A pneumatic slide sets each end of its stroke with an M6 x 0.5 cushion screw, and this part must hold that screw at any setting, without play, against blows of about 300 N that push it rearward; 2,000 indoor slides with two each need 4,000 a year. It rests against a flat aluminium seat at the rear, and from the screw's axis it has room for 4.2 mm up and down, 4.7 mm to one side and 8 mm to the other, with 3.2 mm corner radii on that longer side, while a moving block comes within 6.8 mm of the seat. Keys reach it only from the rear, where the 1.5 mm wall behind the seat has a 2.7 mm hole, 5.5 mm from the axis toward the longer side.

With access only from behind, a locknut on the front is out. I make the part a slit nut, 12 x 8 x 6.5 mm, closed by an M2.5 screw through the wall.

A 0.8 mm slit divides it into a seated leaf of 2.4 mm and a front leaf of 3.3 mm, joined by a hinge 0.9 mm thick. The screw, threaded into the front leaf, draws it rearward and jams the thread flanks the way the blow acts.

At 0.4 N m the screw pulls about 0.4 / (0.2 x 0.0025) = 800 N. Its lever about the hinge is more than twice that of the cushion screw, so I expect at least 1,100 N on the flanks, to be tested.

That load is too much for a brass leaf, so I use 42CrMo4 bar, bought tempered to 30 HRC. It is milled, tapped and only then slit, so the threads line up. Blackening protects it.

CAD program (build123d, mm):

```python
"""Thread clamp. A nut of tempered bar (30 HRC as sold) that is tapped and then slit. Its screw draws the front leaf to the seated one and jams the cushion screw's flanks, the way that the blow acts.
The origin lies on the cushion screw's axis, in the front face; z points rearward, to the seat at z = 6.5, and x toward the longer side."""

from build123d import *

SCREW = 2.5
SCREW_HOLE = 2.7
CUSHION = 6
CLAMP_W, CLAMP_L, CLAMP_T, CLAMP_R, CLAMP_BACK, CLAMP_ARM = 8, 12, 6.5, 3, 4.2, 5.5  # its screw takes 0.4 N m
SLIT_Z, SLIT_W, HINGE_T = 3.3, 0.8, 0.9
SUB = Mode.SUBTRACT

with BuildPart() as clamp:
    with BuildSketch():
        with Locations((-CLAMP_BACK, 0)):
            RectangleRounded(CLAMP_L, CLAMP_W, CLAMP_R, align=(Align.MIN, Align.CENTER))
    extrude(amount=CLAMP_T)
    Hole(CUSHION / 2)
    with Locations((CLAMP_ARM, 0, CLAMP_T)):
        CounterBoreHole(SCREW / 2, SCREW_HOLE / 2, CLAMP_T - SLIT_Z)
    with Locations((HINGE_T - CLAMP_BACK, 0, SLIT_Z)):
        Box(CLAMP_L, CLAMP_W, SLIT_W, align=(Align.MIN, Align.CENTER, Align.MIN), mode=SUB)

result = clamp.part
```
